- Floor of a small tipper bed, which carries 100 g and turns on the truck's side plates.
- Datum: the hinge axis, on the floor's mid-thickness; lengths run forward from it.
- Side plates: inner faces ±27.5 mm from the middle, 2.5 thick, with a 4.2 mm round hole each on the axis.
- Bed sides: inner faces ±22.4, 2.5 thick, starting 2.3 ahead at the floor's height. Below it, a heel on each runs back under the floor, 0.125 clear of it, to 14.5 behind the axis. Each has a slot 10.25 x 2.75 at 16.3, and an M3 x 8 screw with a nylon locking patch at 54.3 that must be held here.
- Front wall: stands on the floor from 61.3 to 63.8.
- A lifting arm pushes up with 1 N at 38.9; a fixed edge just behind it takes a hand's push.
- The truck's tail ends 14.5 behind the axis.
- Pupils put it together without glue. 2,000 a year.

One flat piece can be floor and hinge together, so I cut it by laser from 2.5 mm black acrylic. Two ears 2.8 mm wide are the hinge pins. Their diagonal is 3.75 mm, which turns freely in the 4.2 mm holes, and they stand 1.6 mm out beyond the side plates.

Behind the bed sides the floor widens to 54.4 mm. These shoulders leave 0.3 mm to each side plate and keep the bed in the middle. Ahead of them it is 44.8 mm wide, with a 10 mm tab for each bed side.

The M3 screws enter from the edge, where the sheet is too thin for a thread. A cross-shaped slot holds a plain nut, 2.5 mm in from the edge, and keeps it from turning. The screw pulls on the lips beside it, so the slot's loaded corners are rounded out to 0.6 mm, as acrylic cracks from sharp ones.

The model, in build123d:

```python
"""Bed floor, lying flat with its underside on z = 0.

y runs to the tail; the hinge axis, the brief's datum, is at y = HINGE_Y, z = T / 2.
"""

from build123d import *

T = 2.5  # black cast acrylic; set to the measured sheet for each batch
PLAY = 0.25  # of a tab in its slot
TAB = 10
LEAD_IN = 0.4  # chamfer on the tip of a tab
INSIDE = 55  # between the side plates
M3_HOLE = 3.2
M3_NUT_AF = 5.5
M3_NUT_H = 2.4
HINGE_Y = 58.8
EAR_W = 2.8
EAR_OUT = 1.6
FLOOR_Y0 = -5
FLOOR_Y1 = 68.7
BED_HALF = 22.4  # inside; the bed's screw heads clear the side plates by 0.6
BED_Y1 = 56.5
BED_TAB_Y, BED_SCREW_Y = 42.5, 4.5
NUT_SLOT_IN, SCREW_SLOT_L = 2.5, 6.5  # from the floor's edge
NUT_RELIEF_R = 0.6  # at the loaded corners of the nut's slot
BED_SHAKE = 0.3  # each way between the side plates


def rounded(corners):
    """A polygon through (u, v, radius)."""
    with BuildSketch() as shape:
        with BuildLine():
            Polyline([c[:2] for c in corners], close=True)
        make_face()
        for u, v, radius in corners:
            if radius:
                fillet(shape.vertices().sort_by_distance((u, v, 0))[0], radius)
    return shape.sketch


def tabs(length, width):
    """A strip across a plate whose two ends stand out as tabs."""
    with BuildSketch() as strip:
        Rectangle(length, width)
        chamfer(strip.vertices(), LEAD_IN)
    return strip.sketch


tail_y = BED_Y1 + PLAY
with BuildPart() as plate:
    with BuildSketch():
        add(rounded([(-BED_HALF, FLOOR_Y0, 1), (BED_HALF, FLOOR_Y0, 1), (BED_HALF, tail_y, 0), (-BED_HALF, tail_y, 0)]))
        with Locations((0, (tail_y + FLOOR_Y1) / 2)):  # the tail's shoulders keep the bed between the side plates
            RectangleRounded(INSIDE - 2 * BED_SHAKE, FLOOR_Y1 - tail_y, 0.5)
        with Locations((0, HINGE_Y)):  # the two ears are the hinge pins
            add(tabs(INSIDE + 2 * (T + EAR_OUT), EAR_W))
        with Locations((0, BED_TAB_Y)):
            add(tabs(2 * (BED_HALF + T), TAB))
        with Locations((0, BED_SCREW_Y)):  # a cross-shaped slot each side takes an M3 screw and its nut
            with GridLocations(2 * BED_HALF, 0, 2, 1):
                Rectangle(2 * SCREW_SLOT_L, M3_HOLE, mode=Mode.SUBTRACT)
            with GridLocations(2 * (BED_HALF - NUT_SLOT_IN) - M3_NUT_H - PLAY, 0, 2, 1):
                Rectangle(M3_NUT_H + PLAY, M3_NUT_AF + PLAY, mode=Mode.SUBTRACT)
            with GridLocations(2 * (BED_HALF - NUT_SLOT_IN - NUT_RELIEF_R), M3_NUT_AF + PLAY, 2, 2):
                Circle(NUT_RELIEF_R, mode=Mode.SUBTRACT)
    extrude(amount=T)

result = plate.part
```
